Between a foot plate and a housing plate 193.5 mm above it, this part holds a valve's lead screw and guides its bronze nut, 49.8 mm in diameter and 28 mm high. Heights are from the foot: a stop tube, 49.8 mm outside with a 51.8 × 2.8 mm rim at its base, halts the nut's lower face at 62.5 mm, and the column must halt it 59 mm higher; a 14 mm roller on the nut's side, 14 mm above that face, holds 15 N·m; two 52 × 15 mm bearings fill the top 30 mm; and a switch plate's spacers seat 34 mm from the axis, at 10.5 and 168.5 mm. Both plates have holes for six M4 screws on a 60.5 mm circle, the upper also for two 4 mm dowels; a gearhead stands 35 mm from the axis, forced stops give 10.7 kN, and 300 are made a year.

The gearhead limits the outside to 69 mm, which clears it by 0.5 mm. Round the 52 mm bearings that leaves 8.5 mm of wall, with the M4 threads in its middle. Those screws see 10,700/(6 × 8.78) = 203 MPa at a forced stop.

The column is turned from 304 tube and polished, since the bronze nut slides on bare stainless without galling. Its 50 mm guide bore ends at 62.5 + 59 + 28 = 149.5 mm, on a shoulder of 45 mm bore. The nut lands there on 357 mm², at 30 MPa. The same 14 mm thick shoulder carries the lower bearing.

A 14.1 mm slot guides the roller with 0.1 mm of play. It is 75 mm long, 1 mm more than the roller needs at each end, so the nut's face makes the stop. A 52 × 3 mm recess traps the tube's rim against the foot. A flat milled at 34 mm seats the spacers.

The part in FreeCAD (millimetres):

```python
"""Column. Guides the lead nut, which meets the end of its bore when the valve is open."""

import FreeCAD as App
import Part
from FreeCAD import Vector
from math import acos, atan2, cos, degrees, hypot, radians, sin, sqrt

PITCH = {2: 0.4, 3: 0.5, 4: 0.7, 5: 0.8, 6: 1, 8: 1.25, 10: 1.5, 12: 1.5}
CORE = {2: 1.6, 3: 2.5, 4: 3.3, 5: 4.2, 6: 5, 8: 6.8, 10: 8.5, 12: 10.5}
SLIP = 0.1
DOWEL_PRESS = 0.02
FLANGE_D = 305
AXIS_Z = FLANGE_D / 2
BODY_ABOVE = 435
BONNET_T = 14
BONNET_Z = AXIS_Z + BODY_ABOVE + BONNET_T
FOOT_Z = BONNET_Z + BONNET_T
LIFT = 182
LIFT_OPEN, OVERRUN = 264, 10  # fully open, and the driver's way past the plates' stop
AXLE_D = 5
PIVOT, ARM_L, CRANK, STEM_LINK_L, LOWER_LINK_L, EAR = (-38, 430), 165, (46, 7), 30, 129, 151
STEM_TOP = 136
NUT_H = 28
GUIDE_BORE = 50
STOP_RIM_D = 52
STOP_RIM_T = 3
RUNNER_D = 14
STRIKER_AT, SLOT_W = STEM_TOP + NUT_H / 2, RUNNER_D + SLIP
FOOT_T = 20
COLUMN_D = 69
BASE_Z = 829
COLUMN_Z = FOOT_Z + FOOT_T
COLUMN_H = BASE_Z - COLUMN_Z
COLUMN_BORE = 45
COLUMN_CIRCLE = 60.5
COLUMN_THREAD = 12
COLUMN_FLAT = 34
COLUMN_DOWEL_D = 4
COLUMN_DOWEL_SINK = 8
BEARINGS = {625: (AXLE_D, 8.5, 16, 5), 6304: (20, 30.2, 52, 15)}  # bore, inner ring, outside, width
_, _, BEARING_D, BEARING_W = BEARINGS[6304]
BOX_Z = 725
PANEL_SCREWS = [(0, -79), (0, 79)]
UP, DOWN = Vector(0, 0, 1), Vector(0, 0, -1)


def circle_of(d, n, start=0, at=(0, 0)):
    """n places on a circle of diameter d."""
    angles = [radians(start + 360 * i / n) for i in range(n)]
    return [(at[0] + d / 2 * cos(a), at[1] + d / 2 * sin(a)) for a in angles]


def linkage(lift):
    """The arm's angle, its tip, its crank pin and the stem pin's height, for a lift of the driver."""
    dx, dz = -PIVOT[0], lift + EAR - PIVOT[1]
    reach = hypot(dx, dz)
    a = atan2(dz, dx) + acos((ARM_L**2 + reach**2 - LOWER_LINK_L**2) / (2 * ARM_L * reach))
    tip, crank = [(PIVOT[0] + u * cos(a) - v * sin(a), PIVOT[1] + u * sin(a) + v * cos(a)) for u, v in ((ARM_L, 0), CRANK)]
    return degrees(a), tip, crank, crank[1] + sqrt(STEM_LINK_L**2 - crank[0] ** 2)


STEM_AT = linkage(LIFT)[3]
STEM_Z = AXIS_Z + STEM_AT
STEM_SHUT, STEM_OPEN = (linkage(lift)[3] - STEM_AT for lift in (-OVERRUN, LIFT_OPEN))
STROKE = STEM_OPEN - STEM_SHUT
SLOT_Z, SLOT_L = STEM_Z + STRIKER_AT + (STEM_SHUT + STEM_OPEN) / 2, STROKE + RUNNER_D + 2
STOP_TUBE_L = round(STEM_Z + STEM_TOP + STEM_SHUT - COLUMN_Z, 2)
GUIDE_L = round(STOP_TUBE_L + STROKE + NUT_H, 2)
COLUMN_DOWELS = circle_of(COLUMN_CIRCLE, 2, 60)
COLUMN_SCREWS = circle_of(COLUMN_CIRCLE, 6, 30)


def tapped(d, depth, at, direction):
    """A blind thread, with its core hole, from a place into the part."""
    thread = Part.makeCylinder(d / 2, depth, at, direction)
    return thread.fuse(Part.makeCylinder(CORE[d] / 2, depth + 1.5 * PITCH[d], at, direction))


def slot(length, width, z, depth):
    """An upright slot around height z, from the column's axis along x."""
    r, half = width / 2, (length - width) / 2
    a, b = Vector(0, -r, z - half), Vector(0, r, z - half)
    c, d = Vector(0, r, z + half), Vector(0, -r, z + half)
    outline = [
        Part.Arc(a, Vector(0, 0, z - half - r), b),
        Part.LineSegment(b, c),
        Part.Arc(c, Vector(0, 0, z + half + r), d),
        Part.LineSegment(d, a),
    ]
    return Part.Face(Part.Wire([g.toShape() for g in outline])).extrude(Vector(depth, 0, 0))


column = Part.makeCylinder(COLUMN_D / 2, COLUMN_H)
column = column.cut(Part.makeCylinder(COLUMN_BORE / 2, COLUMN_H))
column = column.cut(Part.makeCylinder(GUIDE_BORE / 2, GUIDE_L))
column = column.cut(Part.makeCylinder(STOP_RIM_D / 2, STOP_RIM_T))
column = column.cut(Part.makeCylinder(BEARING_D / 2, 2 * BEARING_W, Vector(0, 0, COLUMN_H), DOWN))

for x, y in COLUMN_SCREWS:
    column = column.cut(tapped(4, COLUMN_THREAD, Vector(x, y, 0), UP))
    column = column.cut(tapped(4, COLUMN_THREAD, Vector(x, y, COLUMN_H), DOWN))
for x, y in COLUMN_DOWELS:
    column = column.cut(
        Part.makeCylinder((COLUMN_DOWEL_D - DOWEL_PRESS) / 2, COLUMN_DOWEL_SINK + 1, Vector(x, y, COLUMN_H), DOWN)
    )

flat = Part.makeBox(COLUMN_D, 2 * COLUMN_D, COLUMN_H + 2, Vector(COLUMN_FLAT, -COLUMN_D, -1))
column = column.cut(flat)
column = column.cut(slot(SLOT_L, SLOT_W, SLOT_Z - COLUMN_Z, COLUMN_D / 2))
for u, v in PANEL_SCREWS:
    column = column.cut(
        Part.makeCylinder(4 / 2, COLUMN_D / 2, Vector(0, u, BOX_Z - COLUMN_Z + v), Vector(1, 0, 0))
    )

result = column
Part.show(result)
```
